A builder must know a spoke's diameter before he can convert a tension reading. This loose piece, packed with the meter, tells him.

- It must identify round steel spokes of 1.5, 1.6, 1.7, 1.8, 2.0 and 2.16 mm.
- The spokes are in a built wheel, so it can only approach from the side.
- The nearest sizes differ by 0.1 mm, and the user judges by feel.
- It is used by hand, in an oily workshop, and carried in a pocket or drawer.
- It is not attached to anything.
- 4,000 a year.

Open slots around the rim of a disc let the user try each size on a spoke from the side. The right slot is the narrowest that slips on. Each is 0.03 mm wider than its spoke, so a spoke one size smaller has at least 0.13 mm of play and feels loose, while one size larger will not enter.

There are six slots, 60° apart and 4.2 mm deep, nearly twice the thickest spoke. They run in order of size, and the step from 2.16 back to 1.5 mm shows where the order starts. To anyone who does not know that order, slots alone would give no diameter, and the disc would miss its purpose. So each slot's size is engraved on one face, just inside the slot, in figures 2.5 mm high and 0.2 mm deep; there is 10.3 mm between slot and middle hole to take them. They stand upright when their slot is at the top.

The disc is 39 mm across, easy to hold and turn, with a 10 mm hole in the middle. It is 1.5 mm 6061-T6, which does not rust.

Laser cutting alone would not hold the widths. The slots are cut narrow and then milled to size, the figures are engraved in the same setting, and the disc is tumbled.

The model, in FreeCAD:

```python
"""Gauge disc."""

from math import cos, radians, sin

import FreeCAD as App
import Part
from FreeCAD import Vector


def polar(r, angle):
    return r * cos(radians(angle)), r * sin(radians(angle))


DISC_D = 39
DISC_HOLE = 10
DISC_T = 1.5
SPOKES, GAUGE_PLAY, GAUGE_DEPTH = (1.6, 1.7, 1.8, 2.0, 2.16, 1.5), 0.03, 4.2
GAUGE_SLOTS = [(n * 360 / len(SPOKES), d + GAUGE_PLAY) for n, d in enumerate(SPOKES)]
FIGURE_R, FIGURE_DEPTH = 12, 0.2
FONT_SIZE = 3.5  # its figures are 2.5 high
allowance = 0

# DejaVu Sans, in hundredths of the font size. Each contour is a closed
# ring of lines (x, y) and quadratic curves (control x, control y, x, y).
ASCENDER, LINE_HEIGHT = 92.82, 116.41
DIGIT_ADVANCE = 63.62
ADVANCE = {".": 31.79}
GLYPHS = {
    ".": [[(10.7, 12.4), (21.0, 12.4), (21.0, 0), (10.7, 0)]],
    "0": [
        [
            (24.2, 66.4, 20.3, 58.9), (16.5, 51.4, 16.5, 36.4),
            (16.5, 21.4, 20.3, 13.9), (24.2, 6.4, 31.8, 6.4),
            (39.5, 6.4, 43.3, 13.9), (47.1, 21.4, 47.1, 36.4),
            (47.1, 51.4, 43.3, 58.9), (39.5, 66.4, 31.8, 66.4),
        ],
        [
            (44.0, 74.2, 50.5, 64.5), (57.0, 54.8, 57.0, 36.4),
            (57.0, 18.0, 50.5, 8.3), (44.0, -1.4, 31.8, -1.4),
            (19.5, -1.4, 13.1, 8.3), (6.6, 18.0, 6.6, 36.4),
            (6.6, 54.8, 13.1, 64.5), (19.5, 74.2, 31.8, 74.2),
        ],
    ],
    "1": [
        [
            (12.4, 8.3), (28.5, 8.3), (28.5, 63.9), (10.98, 60.4),
            (10.98, 69.4), (28.4, 72.9), (38.3, 72.9), (38.3, 8.3),
            (54.4, 8.3), (54.4, 0), (12.4, 0),
        ],
    ],
    "2": [
        [
            (53.6, 8.3), (53.6, 0), (7.3, 0), (7.3, 8.3),
            (12.9, 14.1, 22.6, 23.9), (32.3, 33.7, 34.8, 36.5),
            (39.5, 41.8, 41.4, 45.5), (43.3, 49.2, 43.3, 52.8),
            (43.3, 58.6, 39.2, 62.3), (35.2, 65.9, 28.6, 65.9),
            (24.0, 65.9, 18.8, 64.3), (13.7, 62.7, 7.8, 59.4),
            (7.8, 69.4),
            (13.8, 71.8, 18.9, 73.0), (24.1, 74.2, 28.4, 74.2),
            (39.8, 74.2, 46.5, 68.5), (53.2, 62.9, 53.2, 53.4),
            (53.2, 48.9, 51.5, 44.9), (49.9, 40.9, 45.4, 35.4),
            (44.2, 34.0, 37.6, 27.2), (31.1, 20.5, 19.2, 8.3),
        ],
    ],
    "5": [
        [
            (10.8, 72.9), (49.5, 72.9), (49.5, 64.6), (19.8, 64.6), (19.8, 46.7),
            (22.0, 47.5, 24.1, 47.8), (26.3, 48.2, 28.4, 48.2),
            (40.6, 48.2, 47.8, 41.5), (54.9, 34.8, 54.9, 23.4),
            (54.9, 11.6, 47.6, 5.1), (40.2, -1.4, 26.9, -1.4),
            (22.3, -1.4, 17.5, -0.6), (12.8, 0.1, 7.7, 1.7),
            (7.7, 11.6),
            (12.1, 9.2, 16.8, 8.1), (21.5, 6.9, 26.7, 6.9),
            (35.2, 6.9, 40.1, 11.3), (45.0, 15.8, 45.0, 23.4),
            (45.0, 31.0, 40.1, 35.4), (35.2, 39.9, 26.7, 39.9),
            (22.8, 39.9, 18.8, 39.0), (14.9, 38.1, 10.8, 36.3),
        ],
    ],
    "6": [
        [
            (26.4, 40.4, 22.5, 35.8), (18.6, 31.3, 18.6, 23.4),
            (18.6, 15.5, 22.5, 11.0), (26.4, 6.4, 33.0, 6.4),
            (39.7, 6.4, 43.5, 11.0), (47.4, 15.5, 47.4, 23.4),
            (47.4, 31.3, 43.5, 35.8), (39.7, 40.4, 33.0, 40.4),
        ],
        [
            (52.6, 62.3),
            (48.9, 64.1, 45.1, 65.0), (41.3, 65.9, 37.6, 65.9),
            (27.8, 65.9, 22.7, 59.3), (17.5, 52.7, 16.8, 39.4),
            (19.7, 43.7, 24.0, 45.9), (28.4, 48.2, 33.6, 48.2),
            (44.6, 48.2, 51.0, 41.5), (57.3, 34.9, 57.3, 23.4),
            (57.3, 12.2, 50.7, 5.4), (44.0, -1.4, 33.0, -1.4),
            (20.4, -1.4, 13.7, 8.3), (7.0, 18.0, 7.0, 36.4),
            (7.0, 53.7, 15.2, 63.9), (23.4, 74.2, 37.2, 74.2),
            (40.9, 74.2, 44.7, 73.5), (48.5, 72.8, 52.6, 71.3),
        ],
    ],
    "7": [
        [
            (8.2, 72.9), (55.1, 72.9), (55.1, 68.7), (28.6, 0),
            (18.3, 0), (43.2, 64.6), (8.2, 64.6),
        ],
    ],
    "8": [
        [
            (24.8, 34.6, 20.7, 30.9), (16.7, 27.1, 16.7, 20.5),
            (16.7, 13.9, 20.7, 10.2), (24.8, 6.4, 31.8, 6.4),
            (38.8, 6.4, 42.9, 10.2), (46.9, 14.0, 46.9, 20.5),
            (46.9, 27.1, 42.9, 30.9), (38.9, 34.6, 31.8, 34.6),
        ],
        [
            (15.6, 40.4, 12.0, 44.7), (8.5, 49.1, 8.5, 55.3),
            (8.5, 64.1, 14.7, 69.1), (21.0, 74.2, 31.8, 74.2),
            (42.7, 74.2, 48.9, 69.1), (55.1, 64.1, 55.1, 55.3),
            (55.1, 49.1, 51.5, 44.7), (48.0, 40.4, 41.7, 38.8),
            (48.8, 37.2, 52.8, 32.3), (56.8, 27.5, 56.8, 20.5),
            (56.8, 9.9, 50.3, 4.2), (43.8, -1.4, 31.8, -1.4),
            (19.7, -1.4, 13.3, 4.2), (6.8, 9.9, 6.8, 20.5),
            (6.8, 27.5, 10.8, 32.3), (14.8, 37.2, 21.9, 38.8),
        ],
        [
            (18.3, 48.7, 21.8, 45.6), (25.4, 42.4, 31.8, 42.4),
            (38.1, 42.4, 41.7, 45.6), (45.3, 48.7, 45.3, 54.4),
            (45.3, 60.1, 41.7, 63.2), (38.1, 66.4, 31.8, 66.4),
            (25.4, 66.4, 21.8, 63.2), (18.3, 60.1, 18.3, 54.4),
        ],
    ],
}


def contour_wire(contour, pen, baseline):
    def point(x, y):
        return Vector(pen + x, baseline + y, 0) * (FONT_SIZE / 100)

    edges = []
    start = point(*contour[-1][-2:])
    for segment in contour:
        end = point(*segment[-2:])
        if len(segment) == 2:
            edges.append(Part.LineSegment(start, end).toShape())
        else:
            curve = Part.BezierCurve()
            curve.setPoles([start, point(*segment[:2]), end])
            edges.append(curve.toShape())
        start = end
    return Part.Wire(edges)


def text_faces(text):
    """Text centred on the origin by its advance width and line height."""
    advances = [ADVANCE.get(char, DIGIT_ADVANCE) for char in text]
    pen = -sum(advances) / 2
    baseline = LINE_HEIGHT / 2 - ASCENDER
    faces = []
    for char, advance in zip(text, advances):
        wires = [contour_wire(contour, pen, baseline) for contour in GLYPHS[char]]
        faces.append(Part.makeFace(wires, "Part::FaceMakerBullseye"))
        pen += advance
    return Part.makeCompound(faces)


disc = Part.makeCylinder(DISC_D / 2, DISC_T).cut(Part.makeCylinder(DISC_HOLE / 2, DISC_T))
for angle, width in GAUGE_SLOTS:
    r = width / 2 - allowance
    tip = DISC_D / 2 - (GAUGE_DEPTH - allowance)
    end = DISC_D / 2 + GAUGE_DEPTH
    a, b = Vector(tip + r, r, 0), Vector(tip + r, -r, 0)
    c, d = Vector(end, -r, 0), Vector(end, r, 0)
    outline = Part.Wire([
        Part.Arc(a, Vector(tip, 0, 0), b).toShape(),
        Part.LineSegment(b, c).toShape(),
        Part.LineSegment(c, d).toShape(),
        Part.LineSegment(d, a).toShape(),
    ])
    slot = Part.Face(outline).extrude(Vector(0, 0, DISC_T))
    slot.rotate(Vector(0, 0, 0), Vector(0, 0, 1), angle)
    disc = disc.cut(slot)

# Each slot's size, engraved with its top toward the rim
for (angle, _), spoke in zip(GAUGE_SLOTS, SPOKES):
    figures = text_faces(str(spoke)).extrude(Vector(0, 0, FIGURE_DEPTH))
    figures.rotate(Vector(0, 0, 0), Vector(0, 0, 1), angle - 90)
    figures.translate(Vector(*polar(FIGURE_R, angle), DISC_T - FIGURE_DEPTH))
    disc = disc.cut(figures)

result = disc
Part.show(result)
```
